On top of a quadcopter's frame plate sits a cover that holds the battery and shields the camera's mount. Take the centre of the plate's top face as origin, nose toward -y. The battery, 19.4 mm wide and reaching from 1.4 to 17.4 mm up, slides in from the tail until its front is at y = -24.8, and is released by hand. Two hooks on it, 3.65 to 5.6 mm either side of the centre and 19.2 to 20.6 mm up, on stems whose inner sides stand 4.6 mm from the centre, present rear faces at y = 8.7 that lean by 10 degrees. In a crash it pushes forward or back with 73 N. A 19.2 x 14 x 1 mm board stands on the plate from y = -27 to -26, with a plug 13 mm wide for the battery on its rear face; a receiver 10 mm square and an antenna of 2.6 x 8 mm need places under the roof. Screws of 2 mm come up at (±8.6, -37) and go down into posts at (±27.3, 0). The camera pod, 16.4 mm wide, shakes by 1 mm, and its side screws at y = -51.8, 8.5 mm up, must be reachable with a key. Its two ears, 4 to 5.3 mm up, reach out to x = ±14.8 between y = -58.3 and -47.5 and rest on rubber mounts, whose flanges end 6.2 mm up. 20,000 a year.

A springy catch and thin walls suit moulded nylon, so I make the cover and its catch in one piece with 0.9 mm walls. The core pulls straight out below; two side pins form the 1.4 mm key holes.

Ribs and rails guide the battery with 0.1 mm of play. Two shoulders stop it. Each takes half of the 73 N, which bends its thinnest part, 0.9 mm, at about 40 MPa. That is near the limit of moist nylon and has to be drop-tested.

The catch is a tongue 1.6 mm thick whose two lugs stand 1 mm high behind the hooks. Pressing it down by 8 degrees lowers them by 1.3 mm, which frees the battery. Their faces lean like the hooks, so a pull draws the catch shut. The catch alone takes the 73 N that push the battery back. The tongue is weakest at the front groove of its finger grip, 6 mm wide and 0.15 mm deep, which leaves 10.3 mm² of its 7 x 1.6 mm and a section modulus of 2.54 mm³. The 73 N pull 0.94 mm below the middle of that section and stress it at 73 x 0.94 / 2.54 + 73 / 10.3 = 34 MPa. The lean adds up to 13 N of lift, 3.7 mm further back, which is another 13 x 3.7 / 2.54 = 19 MPa if friction takes none of it. At 53 MPa moist nylon may yield, so the drop test has to cover the catch too.

Two wings reach out to the side posts, and two bosses take the front screws. The upright board slides into moulded slots, and the antenna has a socket under the roof.

The model, in build123d:

```python
"""Canopy. The top face of the frame plate lies at z = 23 here, so every z is 23 more than the height above the plate."""

import functools
import math
from build123d import *

UP = (Align.CENTER, Align.CENTER, Align.MIN)
DRAFT = 0.7  # degrees, on all mouldings
SLOPE = math.tan(math.radians(DRAFT))
SHUT_DRAFT = 3  # degrees, at a window's edge where the halves of a mould shut on each other
WALL = 0.9
FRAME_Z, FRAME_T = 21, 2
DECK_Z = FRAME_Z + FRAME_T
TAB_X = 30.3
M2_MOULDED = 2.4
STANDOFF_X = 27.3
STANDOFF_Y = 35
STANDOFFS = [(STANDOFF_X, 0), (-STANDOFF_X, 0), (0, -STANDOFF_Y), (0, STANDOFF_Y)]
CANOPY_SCREWS = [(8.6, -37), (-8.6, -37)]
CANOPY_HALF, CANOPY_TOP, CANOPY_END, CANOPY_CHAMFER = 11, 41.6, 1.5, 1.4
CANOPY_NOSE, CANOPY_BROW, CANOPY_CREASE = (-58.4, 30.2), (-50, 37.9), -31
NOSE_HALF, EAR_CUT = 9.2, [(-47, 30.2), (-41, DECK_Z)]
RIDGE_IN, RIDGE_OUT, RIDGE_TIP, RIDGE_H = 4, 6.8, 4.9, 0.4
ROOF_SLOTS = [(0, -13, 10, 4), (7.9, -11.2, 12.6, 1.6), (-7.9, -11.2, 12.6, 1.6)]  # x, y, length, width
CHEEK_X, CHEEK_FRONT, CHEEK_END, CHEEK_TOP = 13.4, -8.4, 5, 42.2
WING_ROOT, WING_TIP = (13, 10, 2.6, 30.3), (TAB_X, 3.4, 2.2, 25.1)  # x, half width at the foot and at the top, height
WING_SEAT_Z, HEAD_POCKET, BOSS_D, BOSS_PILOT = 24.2, 3.9, 4, 1.6
CATCH_ROOT, CATCH_PAD, CATCH_KNEE, CATCH_END = (-1.5, 6.9), (4.9, 3.5), 3.4, 10.7  # y and half width; y
CATCH_TOP = 44.5
CATCH_T = 1.6
CATCH_LIP = 0.8
LUG_Y, LUG_Z, LUG_HALF, LUG_RAKE = 8.9, (42, 43.2), 4.45, math.tan(math.radians(10))
CATCH_LEAD_IN = (0.3, 0.8)  # across and along, at the rear corners of the catch and its lugs, which find their way between the hooks
GUIDES_Y, RAIL_X, RAIL_END = [(-23, -21), (3.3, 4.7)], 5.4, -1.2  # ribs at the pack's sides, and rails over it that join under the catch's root
ANTENNA_AT, ANTENNA_D, ANTENNA_L = (-7.9, -31.2, 40.2), 2.6, 8  # its tip, in a socket under the roof
SLOT_RIB, SLOT_PLAY, SHOULDER_X = 1, 0.1, 7  # ribs that hold a board upright; those behind the dock board stop the pack
CAMERA_AT, CAMERA_TILT = (0, -56.7, 30.6), 35
CAMERA = Pos(CAMERA_AT) * Rot(90 - CAMERA_TILT, 0, 0)
PIVOT_Y = 3.5
PIVOT_Z = -3.5
KEY_HOLE = 1.4
PIVOT = (CAMERA * Pos(0, PIVOT_Y, PIVOT_Z)).position
BOARD_T = 1
PACK_HALF = 9.7
PACK_FRONT = -24.8
PACK_TOP = 40.4
PACK_WALL = 1
LID_Z = 24.4
SEAM_Z = LID_Z + PACK_WALL
DOCK_BOARD = (19.2, 14)
DOCK_BOARD_Y = -26


def at(z, sketch):
    return Pos(0, 0, z) * sketch


def outline(points, radius=0):
    """A polygon; radius rounds all its corners, or each by a list."""
    area = sum(a[0] * b[1] - a[1] * b[0] for a, b in zip(points, points[1:] + points[:1]))
    radii = radius if isinstance(radius, list) else [radius] * len(points)
    with BuildSketch() as shape:
        Polygon(*(points if area > 0 else points[::-1]), align=None)
        for point, r in zip(points, radii):
            if r:
                fillet(shape.vertices().sort_by_distance((*point, 0))[0], r)
    return shape.sketch


def oblong(x0, x1, y0, y1, radius=0, less=0):
    x0, x1, y0, y1 = x0 + less, x1 - less, y0 + less, y1 - less
    return outline([(x0, y0), (x1, y0), (x1, y1), (x0, y1)], radius)


def tapered(sketch, z0, z1, draft=DRAFT):
    """A plan at z0, drawn out to z1 and narrowing on its way."""
    with BuildPart() as block:
        extrude(sketch, amount=abs(z1 - z0), taper=draft)
    return at(z0, block.part if z1 > z0 else block.part.mirror(Plane.XY))


def drafted(x0, x1, y0, y1, z0, z1, radius=0, draft=DRAFT):
    return tapered(oblong(x0, x1, y0, y1, radius), z0, z1, draft)


def leaning(x0, x1, y0, y1, foot, top, draft=SHUT_DRAFT):
    """A block of that plan at its top, which widens toward its foot."""
    return tapered(oblong(x0, x1, y0, y1, less=(foot - top) * math.tan(math.radians(draft))), foot, top, draft)


def peg(x, y, d, z0, z1):
    """A round of diameter d at z0, which narrows toward z1."""
    radii = d / 2, d / 2 - abs(z1 - z0) * SLOPE
    with BuildPart() as pin:
        with Locations((x, y, min(z0, z1))):
            Cone(*(radii if z1 > z0 else radii[::-1]), abs(z1 - z0), align=UP)
    return pin.part


def across_x(points, half):
    """A profile in y and z, drawn out to both sides."""
    with BuildPart() as bar:
        extrude(Plane.YZ * outline(points), amount=half, both=True)
    return bar.part


def both_sides(part):
    return [part, part.mirror(Plane.YZ)]


def hull(inset):
    """The canopy's faceted body, or with inset the room inside it."""
    (nose_y, nose_z), (brow_y, brow_z) = CANOPY_NOSE, CANOPY_BROW
    rake = (brow_z - nose_z) / (brow_y - nose_y)
    foot, end = DECK_Z - (1 if inset else 0), CANOPY_END + (1 if inset else 0)
    profile = [(nose_y - (nose_z - foot) / rake + inset * 1.45, foot), (brow_y + inset * 0.55, brow_z - inset * 0.92), (CANOPY_CREASE + inset * 0.1, CANOPY_TOP - inset), (end, CANOPY_TOP - inset), (end, foot)]
    half = CANOPY_HALF - inset
    with BuildPart() as body:
        add(across_x(profile, 20))
        add(drafted(-half, half, -80, 20, foot, 50), mode=Mode.INTERSECT)
        shoulders = [e for e in body.edges() if abs(e.center().X) > half - 1 and e.center().Z > foot + 1 and e.center().Y < end - 1]
        chamfer(shoulders, CANOPY_CHAMFER - inset * 0.6)
    return body.part


def wing(inset):
    (x0, foot0, top0, z0), (x1, foot1, top1, z1) = WING_ROOT, WING_TIP

    def section(x):
        f = (x - x0) / (x1 - x0)
        foot, top, z = foot0 + f * (foot1 - foot0) - inset * 1.3, top0 + f * (top1 - top0) - inset * 0.4, z0 + f * (z1 - z0) - inset
        return Plane.YZ.offset(x) * outline([(-foot, DECK_Z), (foot, DECK_Z), (top, z), (-top, z)])

    with BuildPart() as body:
        loft([section(x) for x in ((CHEEK_X, STANDOFF_X - 3) if inset else (CANOPY_HALF - 0.5, x1))], ruled=True)
    return body.part


def catch_path(less=0):
    """The catch's upper side in y and z."""
    return [(CATCH_ROOT[0], CANOPY_TOP + CATCH_LIP - less * 1.1), (CATCH_KNEE + less * 0.25, CATCH_TOP - less), (CATCH_END, CATCH_TOP - less)]


def catch_plan(profile, half=CATCH_PAD[1]):
    """A profile in y and z, as wide as the catch or its lugs."""
    across, along = CATCH_LEAD_IN
    plan = [CATCH_ROOT[::-1], (half, CATCH_PAD[0]), (half, CATCH_END - along), (half - across, CATCH_END)]
    with BuildPart() as body:
        add(across_x(profile, 10))
        extrude(outline(plan + [(-x, y) for x, y in plan[::-1]]), amount=CATCH_TOP + 1, mode=Mode.INTERSECT)
    return body.part


def pack_guide(y0, y1, top):
    """An upright rib beside the pack, with a lead-in from the tail."""
    face = PACK_HALF + SLOT_PLAY - (top - SEAM_Z) * SLOPE
    return tapered(outline([(face, y0), (face, y1 - 0.6), (face + 0.6, y1), (face + 2, y1), (face + 2, y0)]), top, DECK_Z)


def tunnel_mouth():
    """Where the pack enters between the cheeks; it is wider at the deck than under the roof"""
    half = CANOPY_HALF - WALL + 0.1
    return leaning(-half, half, CHEEK_END - WALL - 0.5, CATCH_END + 2, DECK_Z - 1, CANOPY_TOP - WALL)


@functools.cache
def canopy_room():
    """All that the underside of the canopy leaves free."""
    with BuildPart() as room:
        add(hull(WALL))
        add(both_sides(drafted(CANOPY_HALF - WALL - 0.5, CHEEK_X - WALL, CHEEK_FRONT + WALL + 0.4, CHEEK_END - WALL, DECK_Z - 1, CANOPY_TOP - WALL - 0.6)))
        add(both_sides(wing(WALL)))
        add(tunnel_mouth())
        (nose_y, nose_z), (knee, heel) = CANOPY_NOSE, EAR_CUT
        add(across_x([(-75, DECK_Z - 1), (-75, nose_z), knee, heel, (heel[0], DECK_Z - 1)], CANOPY_HALF + 2))
        add(drafted(-NOSE_HALF - 0.2, NOSE_HALF + 0.2, -75, CANOPY_BROW[0] + 0.7, DECK_Z - 1, CANOPY_TOP - 1))
        add(catch_plan([(CATCH_ROOT[0] + 1.7, DECK_Z - 1), (CATCH_ROOT[0] + 2, CANOPY_TOP + 0.6), *catch_path(CATCH_T / 2)[1:], (CATCH_END, DECK_Z - 1)]))
    return room.part


@functools.cache
def make_canopy():
    brow_y, brow_z = CANOPY_BROW
    with BuildPart() as ridge:
        extrude(at(DECK_Z, outline([(RIDGE_IN, brow_y), (RIDGE_TIP, brow_y), (RIDGE_OUT, CANOPY_CREASE), (RIDGE_OUT, CATCH_ROOT[0]), (RIDGE_IN, CATCH_ROOT[0])])), amount=25)
        add(across_x([(brow_y, brow_z - 0.4), (brow_y, brow_z + RIDGE_H), (CANOPY_CREASE, CANOPY_TOP + RIDGE_H), (0, CANOPY_TOP + RIDGE_H), (0, CANOPY_TOP - 0.4), (CANOPY_CREASE, CANOPY_TOP - 0.4)], 10), mode=Mode.INTERSECT)
    with BuildPart() as catch:
        add(catch_plan(catch_path() + catch_path(CATCH_T)[::-1]))
        low, high = LUG_Z
        add(catch_plan([(LUG_Y, high), (LUG_Y + (high - low) * LUG_RAKE, low), (CATCH_END, low), (CATCH_END, high - 0.5), (CATCH_END - 0.9, high)], LUG_HALF))
        add(catch_plan([(LUG_Y + 0.2, high - 0.6), (CATCH_END, high - 0.6), (CATCH_END, high), (LUG_Y + 0.2, high)]))
        with Locations((0, 5.8, CATCH_TOP), (0, 8.4, CATCH_TOP)):
            Box(6, 1.1, 0.3, mode=Mode.SUBTRACT)  # finger grip
    with BuildPart() as cheek:
        inner = CANOPY_HALF - WALL - 0.15
        add(tapered(outline([(inner, CHEEK_FRONT - 1.5), (CHEEK_X, CHEEK_FRONT), (CHEEK_X, CHEEK_END), (inner, CHEEK_END)]), DECK_Z, CHEEK_TOP))
        add(drafted(0, CANOPY_HALF - WALL + 0.3, -20, 20, DECK_Z - 1, CHEEK_TOP + 1), mode=Mode.SUBTRACT)
    roof = CANOPY_TOP - WALL + 0.3
    with BuildPart() as fittings:
        for x, y in CANOPY_SCREWS:
            add(peg(x, y, BOSS_D + 0.3, roof, DECK_Z))
        slot_front = DOCK_BOARD_Y - BOARD_T - SLOT_PLAY
        add(both_sides(drafted(DOCK_BOARD[0] / 2 - 1.4, CANOPY_HALF + 1, slot_front - SLOT_RIB - 0.3, slot_front, roof, DECK_Z)))
        add(both_sides(drafted(SHOULDER_X, CANOPY_HALF + 1, DOCK_BOARD_Y + SLOT_PLAY, PACK_FRONT + (roof - SEAM_Z) * SLOPE - 0.01, roof, DECK_Z)))
        add(both_sides(pack_guide(*GUIDES_Y[0], roof)))
        rail = lambda front, half: across_x([(front, roof), (front, PACK_TOP + SLOT_PLAY), (RAIL_END, PACK_TOP + SLOT_PLAY), (RAIL_END + 1.4, roof - 0.3), (RAIL_END + 1.4, roof)], half)
        add(both_sides(Pos(RAIL_X, 0) * rail(PACK_FRONT + 1, SLOT_RIB / 2)) + [rail(CHEEK_FRONT + 1, RAIL_X)])
        add(both_sides(drafted(DOCK_BOARD[0] / 2 - 1.3, CANOPY_HALF + 1, DOCK_BOARD_Y - BOARD_T - 0.5, DOCK_BOARD_Y + 0.5, roof, DECK_Z + DOCK_BOARD[1] + 0.3)))
        add(peg(*ANTENNA_AT[:2], ANTENNA_D + 2 * WALL, roof, ANTENNA_AT[2] - ANTENNA_L / 2))
        add(hull(WALL / 2), mode=Mode.INTERSECT)
    with BuildPart() as canopy:
        add(hull(0))
        add(both_sides(cheek.part) + both_sides(wing(0)) + both_sides(ridge.part))
        add(canopy_room(), mode=Mode.SUBTRACT)
        add(fittings.part)
        add(both_sides(pack_guide(*GUIDES_Y[1], CANOPY_TOP - WALL)))
        add(catch.part)
        with BuildSketch(Plane.XY.offset(CANOPY_TOP - 2)):
            for x, y, length, width in ROOF_SLOTS:
                with Locations((x, y)):
                    RectangleRounded(width, length, width * 0.35)
        extrude(amount=3, mode=Mode.SUBTRACT)
        for x, y in CANOPY_SCREWS:
            add(peg(x, y, BOSS_PILOT + 0.1, DECK_Z, DECK_Z + 8), mode=Mode.SUBTRACT)
        with Locations(*[(x, y, WING_SEAT_Z) for x, y in STANDOFFS[:2]]):
            Cylinder(M2_MOULDED / 2, 4, mode=Mode.SUBTRACT)
            Cylinder(HEAD_POCKET / 2, 4, align=UP, mode=Mode.SUBTRACT)
        add(peg(*ANTENNA_AT[:2], ANTENNA_D + 0.4, ANTENNA_AT[2] - ANTENNA_L, ANTENNA_AT[2]), mode=Mode.SUBTRACT)
        with Locations(PIVOT):
            Cylinder(KEY_HOLE / 2, 2 * CHEEK_X, rotation=(0, 90, 0), mode=Mode.SUBTRACT)
    return canopy.part


result = make_canopy()
```
